- Closes a hand terminal's case from behind and lets its cable in at the top.
- Datum: the middle of the case's front face.
- Front half: 100 x 196 mm, corners 4 mm, walls 2.5 mm, ending 12 mm behind the datum. It has pilot holes for 2.9 mm tapping screws at x ±41, y ±89. The halves must line up by themselves.
- Inside: a keypad board reaches 44 mm to each side and 13.2 mm behind the datum.
- The case stands in a holder made for a total thickness of 34 mm.
- Cable entry: an M12 gland with a nut 15 mm across flats, on the centre line.
- Load: 50 N from a hand.
- 100 a year, indoors.

This is a tray 22 mm deep with 2.5 mm walls, matching the front half. With a hundred a year I print it in PA12 powder. That lets me put screw towers, tongues and the side hole in one piece without slides or a mould.

Four tongues, 20 mm long, rise 2 mm past the seam and centre the front half sideways with 0.3 mm of play. They stand 45.7 mm from the middle, so they pass the keypad board. With these alone the front half could slide up and down along the seam until the screws are in, so the top and bottom walls each have a tongue too. It has the same section and play, is 10 mm long and is centred 25 mm to one side of the middle, between the gland's nut and a screw tower.

The screws are short, so their heads go deep into 10 mm towers and bear on 3 mm of material near the seam. The wide holes behind them stay open for the screwdriver.

The gland's hole is 12.4 mm, 22 mm behind the datum. That is the middle of the free depth, and the nut's 17.3 mm corners just fit there. Outer edges are rounded by 2 mm.

The model, in CadQuery:

```python
"""Terminal back."""

import cadquery as cq


def pair(half, centre=0):
    return (centre - half, centre + half)


TERMINAL_W, TERMINAL_H, TERMINAL_D, SEAM, SHELL = 100, 196, 34, 12, 2.5
SHELL_SCREWS = [(x, y) for x in pair(41) for y in pair(89)]
KEYPAD_Y = -16.5
TERMINAL_GLAND = (0, TERMINAL_H / 2, -22)
TONGUE = 1.8  # from the inside of the wall to the tongue's inner face

seam = cq.Workplane("XY", origin=(0, 0, -SEAM))


def tongues(gap, height):
    """Tongues along the walls, from the seam, with a gap to the wall."""
    thickness = TONGUE - gap
    inset = SHELL + (TONGUE + gap) / 2
    sides = [(x, y) for x in pair(TERMINAL_W / 2 - inset) for y in pair(41, KEYPAD_Y / 2)]
    ends = [(25, y) for y in pair(TERMINAL_H / 2 - inset)]
    return (
        seam.pushPoints(sides).rect(thickness, 20).extrude(height)
        .union(seam.pushPoints(ends).rect(10, thickness).extrude(height))
    )


# half of the terminal's case, from its outside face to the seam
case = (
    cq.Workplane("XY", origin=(0, 0, -TERMINAL_D))
    .box(TERMINAL_W, TERMINAL_H, TERMINAL_D - SEAM, centered=(True, True, False))
    .edges("|Z").fillet(4)
    .faces("<Z").edges().fillet(2)
)
cavity = (
    seam.rect(TERMINAL_W - 2 * SHELL, TERMINAL_H - 2 * SHELL)
    .extrude(-(TERMINAL_D - SEAM - SHELL))
    .edges("|Z").fillet(1.5)
)
case = case.cut(cavity)

# tongues that centre the front, sideways and up and down
case = case.union(tongues(0, -4)).union(tongues(0.3, 2))

# screw posts, drilled and counterbored from the outside
case = (
    case.union(seam.pushPoints(SHELL_SCREWS).circle(10 / 2).extrude(-(TERMINAL_D - SEAM - SHELL)))
    .cut(seam.pushPoints(SHELL_SCREWS).circle(3.3 / 2).extrude(-TERMINAL_D))
    .cut(seam.workplane(offset=-3).pushPoints(SHELL_SCREWS).circle(6.5 / 2).extrude(-TERMINAL_D))
)

# M12 cable gland
case = case.cut(cq.Workplane("XZ", origin=TERMINAL_GLAND).circle(12.4 / 2).extrude(SHELL))

result = case
```
